Four push keys on top of a toy controller each pass a child's finger press to a small switch on the board below. With the board's top face as zero, the switch's plunger ends at 1.9 mm, needs 2 N and travels 0.25 mm; the key slides in a 7.9 x 6.0 mm hole through a deck from 3.6 to 5.0 mm up, and passes a cover with an 8.1 x 6.2 mm opening that ends at 6.0 mm. It must be easy to find by touch, must not fall out when the toy is turned over, and must never hold the switch down by itself. Neighbouring keys are 10.4 mm apart at the closest, and the controllers take 80,000 keys a year.

At 80,000 a year a small ABS moulding is the cheap answer. The cap is 7.5 x 5.6 mm, so it slides with 0.2 mm of play a side. It ends 6.8 mm up: 0.8 mm proud at rest and still 0.55 mm when pressed.

A flange 0.9 mm thick stands out 0.5 mm all round and catches under the deck, by 0.3 mm a side when the key is centred. It lies 0.2 mm below the deck at rest. That free play keeps tolerances from pressing the switch.

The cap is hollow, with walls of about 1 mm and a 1.2 mm roof, to keep the visible top from sinking. A stem, 1.8 mm across at its tip, runs down the middle and 0.6 mm past the flange to the plunger. It is a cross of two ribs, 0.5 mm thick at the roof. A round stem would be 1.9 mm thick there, about 1.6 times the roof's own thickness where some 0.6 times is the limit, and the top would sink over it. Where the ribs cross, they measure 0.7 mm from corner to corner, 0.6 times the roof. The switch bottoming is the lower stop.

The part in build123d (millimetres):

```python
"""Key. Its origin is the middle of the flange's underside, 2.5 mm above the board's top face.

HEIGHT, MAIN_Z and the levels worked out from them count from the case's underside, 25 mm below that face.
"""

from build123d import *

GRID = 8
HEIGHT = 31
DRAFT = 0.5
MAIN_Z = 3 * GRID
PANEL_T = 1
DECK_TOP = HEIGHT - PANEL_T
DECK_Z = DECK_TOP - 1.4
KEY_W = 7.5
KEY_L = 5.6
KEY_R = 0.6
KEY_PROUD = 0.8
KEY_FLANGE = 0.5
KEY_FLANGE_T = 0.9
KEY_WALL = 1
KEY_STEM_W = 1.9
KEY_STEM_T = 0.5  # thin ribs, so that the roof doesn't sink, even where they cross
KEY_LIFT = 0.2  # free play under the deck, so that no tolerance holds a switch down
KEY_Z = DECK_Z - KEY_LIFT - KEY_FLANGE_T
KEY_SWITCH_H = 1.9
MAIN_T = 1
MAIN_TOP = MAIN_Z + MAIN_T


def level(z):
    return Plane.XY.offset(z)


height = HEIGHT + KEY_PROUD - KEY_Z
with BuildPart() as key:
    with BuildSketch():
        RectangleRounded(KEY_W + 2 * KEY_FLANGE, KEY_L + 2 * KEY_FLANGE, KEY_R + KEY_FLANGE)
    extrude(amount=KEY_FLANGE_T)
    with BuildSketch(level(KEY_FLANGE_T)):
        RectangleRounded(KEY_W, KEY_L, KEY_R)
    extrude(amount=height - KEY_FLANGE_T, taper=DRAFT)
    fillet(key.edges().group_by(Axis.Z)[-1], 0.3)
    with BuildSketch():  # cored out round a stem
        RectangleRounded(KEY_W - 2 * KEY_WALL, KEY_L - 2 * KEY_WALL, 0.5)
    extrude(amount=height - 1.2, taper=DRAFT, mode=Mode.SUBTRACT)
    stem_end = MAIN_TOP + KEY_SWITCH_H - KEY_Z
    for turn in (0, 90):  # the stem's two crossed ribs, from the roof down
        with BuildSketch(level(height - 1.2)):
            Rectangle(KEY_STEM_W, KEY_STEM_T, rotation=turn)
        extrude(amount=stem_end - (height - 1.2), taper=DRAFT)

result = key.part
```
